This is the left half of the streamlined body of a 12.3 kg drone. It joins a right half at y = 0. Coordinates: x aft, z up from the ground.

- Encloses packs 94 mm wide: 60 high from x -354 to -214, and 104 high from x -160 to -20. Both stand at z 194.
- Is bonded to frames at x -388, -150, 125, 225 and 338, and ends at x 358 against a tail cowl.
- Leaves room for a hatch (x -368 to -176, above z 329), a wing (x -138 to 107, chord plane z 356) and a belly door (x -14 to 122, below z 183).
- Passes M4 leg screws: upward at x -446 and -402, y -16, and at x 240 and 305, y -11; sideways at x 240 and 305, z 220.
- Has a lamp at x -216, z 256, and a static pressure port at x -443, z 275. A level 4 mm air tube at y 0, z 317 enters the crown at the seam.
- Works outdoors in sun at up to 28 m/s.
- 120 a year.

A body almost a metre long at 120 a year doesn't pay for an injection mould, so I form it from ASA sheet, which stands sunlight. A hollow tool gives the outer face its accuracy, where the air passes.

The parting plane is the body's middle. Everything then releases sideways, and crown and keel slope 1.5° at the seam to help. The wall is 1 mm, because the bonded frames hold the shape. The half is up to 87 mm deep and tapers to a closed nose.

Hatch, wing and door openings are routed after forming. Their corners have radii of 8, 3.2 and 8 mm, which a cutter can follow. The leg screws get 4.5 mm holes and the lamp 6.2 mm. The static port is only 1.5 mm wide, so that it hardly disturbs the flow it measures. The seam edge stands back 0.09 mm for half the bond line.

The model, in CadQuery:

```python
"""Fuselage left."""

import math
import cadquery as cq

RIM = 0.09  # half the bond line between two formed halves
ROUTER_R = 3.2  # corners of routed openings
POD = [(-622, 3, 212, 218, 215, 2, 2, 0), (-620, 8, 208, 224, 215, 2.2, 2, 0), (-613, 17, 202, 235, 216, 2.7, 2.1, 0.03), (-598, 29, 194, 250, 218, 3.6, 2.2, 0.06),
       (-560, 48, 183, 277, 223, 4.8, 2.4, 0.1), (-510, 63, 176, 306, 231, 5.4, 2.6, 0.13), (-457, 73, 172, 332, 239, 5.4, 2.7, 0.16), (-400, 80, 170, 355, 247, 5, 2.8, 0.19),
       (-360, 83, 170, 364, 252, 4.4, 2.8, 0.19), (-300, 86, 170, 367, 255, 3.7, 2.8, 0.17), (-220, 87, 170, 373, 258, 3.3, 2.8, 0.14), (-140, 87, 171, 388, 262, 3, 2.8, 0.14),
       (-50, 86, 172, 402, 268, 2.9, 2.8, 0.14), (20, 84, 173, 400, 274, 2.9, 2.8, 0.13), (110, 77, 174, 383, 284, 2.9, 2.8, 0.1), (200, 65, 175, 370, 295, 2.9, 2.7, 0.08),
       (290, 49, 178, 358, 306, 2.7, 2.5, 0.04), (335, 42, 182, 352, 311, 2.5, 2.3, 0), (357, 38, 195, 349, 313, 2.4, 2.2, 0), (368, 36, 236, 347, 313, 2.3, 2.1, 0),
       (378, 33, 266, 345, 313, 2.1, 2, 0), (390, 30, 283, 343, 313, 2, 2, 0)]
SHELL = 1
COWL_X = 358
POD_DRAFT = math.tan(math.radians(1.5))  # at crown and keel
HATCH = [(-368, 420), (-368, 356), (-346, 331), (-225, 329), (-176, 376), (-176, 420)]  # seen from the side
DOOR = [(-14, 150), (-14, 183), (122, 183), (122, 150)]  # belly door of the payload bay
PITOT_X, PITOT_Z, PITOT_D, PITOT_LENGTH = -507, 317, 4, 62
STATIC_AT = (-443, 72.1, 275)
STATIC_WAY = (-0.15, 1, 0.1)
STATIC_HOLE = 1.5
LAMP_X = -216
LAMP_Z = 256
LED_D = 5
WING_Z = 356
SKIN = 0.8
ROOT_Y = 75
LEAD_X, LEAD_SWEEP = -148, 0.135
TRAIL_X, TRAIL_SWEEP = 108, -0.02
WING_FOIL = [(0, 0, 0), (0.5, 1.3, -1.2), (2, 2.85, -2.25), (5, 4.95, -2.9), (10, 7.05, -3.3), (16, 8.7, -3.35), (22, 9.6, -3.12), (30, 10.15, -2.8), (40, 10.2, -2.4), (50, 9.6, -2),
             (60, 8.5, -1.6), (70, 6.9, -1.2), (80, 4.9, -0.8), (90, 2.6, -0.4), (100, 0, 0)]
TRAIL_LAND = 0.2  # half the room between the skins at the trailing edge
NOSE_SCREWS = [(x, y) for x in (-446, -402) for y in (-16, 16)]
NOSE_SEAT_Z = 166
LEG_SCREWS = [(240, 57, 170), (305, 45, 174)]  # x, and the seats of the upper and the lower screw
LEG_UPPER_Z = 220
LEG_LOWER_Y = 11


def block(x0, x1, y0, y1, z0, z1):
    return cq.Workplane("XY", origin=(x0, y0, z0)).box(x1 - x0, y1 - y0, z1 - z0, centered=False)


def rod(d, a, b):
    """A round boss or hole from a to b."""
    way = cq.Vector(b) - cq.Vector(a)
    return cq.Workplane(cq.Plane(a, normal=way)).circle(d / 2).extrude(way.Length)


def across(outline, y0, y1, radius):
    """An outline of (x, z) with rounded corners, drawn across from y0 to y1."""
    return cq.Workplane("XZ", origin=(0, y0, 0)).polyline(outline).close().extrude(y0 - y1).edges("|Y").fillet(radius)


def fair(rows, count):
    """Rows at even steps, on curves that pass through the given ones and never overshoot them."""
    steps = [math.hypot(b[0] - a[0], max(abs(v - u) for u, v in zip(a[1:4], b[1:4]))) ** 0.7 for a, b in zip(rows, rows[1:])]
    rates = [[(v - u) / h for u, v in zip(a, b)] for a, b, h in zip(rows, rows[1:], steps)]
    slopes = [rates[0], *([2 * p * q / (p + q) if p * q > 0 else 0 for p, q in zip(a, b)] for a, b in zip(rates, rates[1:])), rates[-1]]
    out = []
    for i in range(count):
        s, k = i * sum(steps) / (count - 1), 0
        while k < len(steps) - 1 and s > steps[k]:
            s, k = s - steps[k], k + 1
        t, h = s / steps[k], steps[k]
        out.append([(1 + 2 * t) * (1 - t) ** 2 * a + t * (1 - t) ** 2 * h * p + t * t * (3 - 2 * t) * b + t * t * (t - 1) * h * q for a, b, p, q in zip(rows[k], rows[k + 1], slopes[k], slopes[k + 1])])
    return out


def pod_side(x, half, low, high, mid, above, below, lean, count=8):
    """Points up the right side of one fuselage section, from keel to crown."""
    quarters = []
    for reach, power, slant in ((low - mid, below, 0), (high - mid, above, lean)):
        fine = []
        for k in range(201):
            t = k * math.pi / 400
            r = (abs(math.cos(t)) ** power + math.sin(t) ** power) ** (1 / power)
            c, s = math.cos(t) / r, math.sin(t) / r
            y = half * c * (1 - slant * s * s)
            fine.append(cq.Vector(x, y, mid + (reach - math.copysign(POD_DRAFT * y, reach)) * s))
        run = [0.0]
        for a, b in zip(fine, fine[1:]):
            run.append(run[-1] + (b - a).Length)
        quarter = [fine[0]]
        for k in range(1, count):
            s = run[-1] * k / count
            i = sum(r <= s for r in run) - 1
            quarter.append(fine[i] + (fine[i + 1] - fine[i]) * ((s - run[i]) / (run[i + 1] - run[i])))
        quarters.append([*quarter, cq.Vector(x, 0, mid + reach)])
    return quarters[0][:0:-1] + quarters[1]


def pod_net():
    """The right side of the fuselage as a net of points, each with its outward normal."""
    net = [pod_side(*row) for row in fair(POD, 49)]
    flip = lambda p: cq.Vector(p.x, -p.y, p.z)
    out = []
    for i, row in enumerate(net):
        ring = [flip(row[1]), *row, flip(row[-2])]
        out.append([(p, (ring[j + 2] - ring[j]).cross(net[min(i + 1, len(net) - 1)][j] - net[max(i - 1, 0)][j]).normalized()) for j, p in enumerate(row)])
    return out


def pod_arc(row, depth, flat):
    """The right side of a section, from keel to crown; a flat one stays in its plane."""
    side = [p - (cq.Vector(0, n.y, n.z) * (1 / max(1 - n.x ** 2, 0.3)) if flat else n) * depth for p, n in row]
    side[0], side[-1] = (cq.Vector(q.x, RIM, q.z) for q in (side[0], side[-1]))
    ways = [cq.Vector(0, 1, POD_DRAFT) * (side[1] - side[0]).Length, cq.Vector(0, -1, POD_DRAFT) * (side[-1] - side[-2]).Length]
    return cq.Edge.makeSpline(side, tangents=ways, parameters=list(range(len(side))), scale=False)


def foil(table, lead, trail, depth):
    """Upper and lower side of a section as (x, height) from nose to tail, depth under the outer face."""
    chord, sides = trail - lead - 2 * SKIN, []
    for column, way in ((1, 1), (2, -1)):
        line = [(lead + SKIN + row[0] * chord / 100, row[column] * chord / 100 + way * TRAIL_LAND * (row[0] > 0)) for row in table]
        side = [(lead + depth, 0)]
        for before, (x, h), after in zip(line, line[1:], [*line[2:], line[-1]]):
            slope = math.atan2(after[1] - before[1], after[0] - before[0])
            side.append((x - way * (SKIN - depth) * math.sin(slope), h + way * (SKIN - depth) * math.cos(slope)))
        side[-1] = (trail - depth, side[-1][1]) if depth < SKIN else (side[-1][0], way * max(way * side[-1][1], 0.7 * TRAIL_LAND))
        sides.append(side)
    return sides


def wing_edges(y):
    reach = max(abs(y), ROOT_Y)
    return LEAD_X + LEAD_SWEEP * reach, TRAIL_X + TRAIL_SWEEP * reach


def wing_foil(y, depth=0.0):
    return foil(WING_FOIL, *wing_edges(y), depth)


def wing_cutout():
    """The opening for the wing and its fairing, seen from the side."""
    lower = wing_foil(0, -0.6)[1]
    lead, trail = wing_edges(0)
    return [(lead - 0.6, 420), (lead - 0.6, WING_Z + lower[2][1] + 1), *((x, WING_Z + h - 0.2) for x, h in (lower[3], lower[5])), (trail + 0.6, WING_Z + lower[-1][1] - 0.4), (trail + 0.6, 420)]


def shell_openings():
    return [(HATCH, 8), (wing_cutout(), ROUTER_R), (DOOR, 8)]


def shell_holes():
    """Diameter, start and end of the drilled holes that both halves have, on the right side."""
    return [(LED_D + 1.2, (LAMP_X, 95, LAMP_Z), (LAMP_X, 78, LAMP_Z)), (PITOT_D + 2, (PITOT_X, 0, PITOT_Z), (PITOT_X + PITOT_LENGTH, 0, PITOT_Z)),
            *((4.5, (x, y, NOSE_SEAT_Z), (x, y, NOSE_SEAT_Z + 16)) for x, y in NOSE_SCREWS if y > 0),
            *((4.5, seat, cq.Vector(seat) - cq.Vector(way) * 14) for seat, way in leg_screws(1)),
            (STATIC_HOLE, cq.Vector(STATIC_AT) + cq.Vector(STATIC_WAY) * 3, cq.Vector(STATIC_AT) - cq.Vector(STATIC_WAY) * 2)]


def shell_half():
    net, wires = pod_net(), []
    for row in net:
        outer, inner = (pod_arc(row, depth, row is net[0] or row is net[-1]) for depth in (0, SHELL))
        wires.append(cq.Wire.assembleEdges([outer, cq.Edge.makeLine(outer.endPoint(), inner.endPoint()), inner, cq.Edge.makeLine(inner.startPoint(), outer.startPoint())]))
    x, z = POD[0][0], POD[0][4]
    shell = (
        cq.Workplane(obj=cq.Solid.makeLoft(wires))
        .union(block(x + 0.15, x + SHELL, RIM + 0.05, 2, z - 2, z + 2))  # closes the nose
        .cut(block(COWL_X, COWL_X + 100, -10, 100, 150, 400))
    )
    for outline, radius in shell_openings():
        shell = shell.cut(across(outline, -10, 120, radius))
    for hole in shell_holes():
        shell = shell.cut(rod(*hole))
    return shell


def leg_screws(side):
    """Seat and direction of the four screws of one rear leg."""
    return [((x, side * seat, LEG_UPPER_Z), (0, side, 0)) for x, seat, _ in LEG_SCREWS] + [((x, side * LEG_LOWER_Y, seat), (0, 0, -1)) for x, _, seat in LEG_SCREWS]


result = shell_half().mirror("XZ")
```
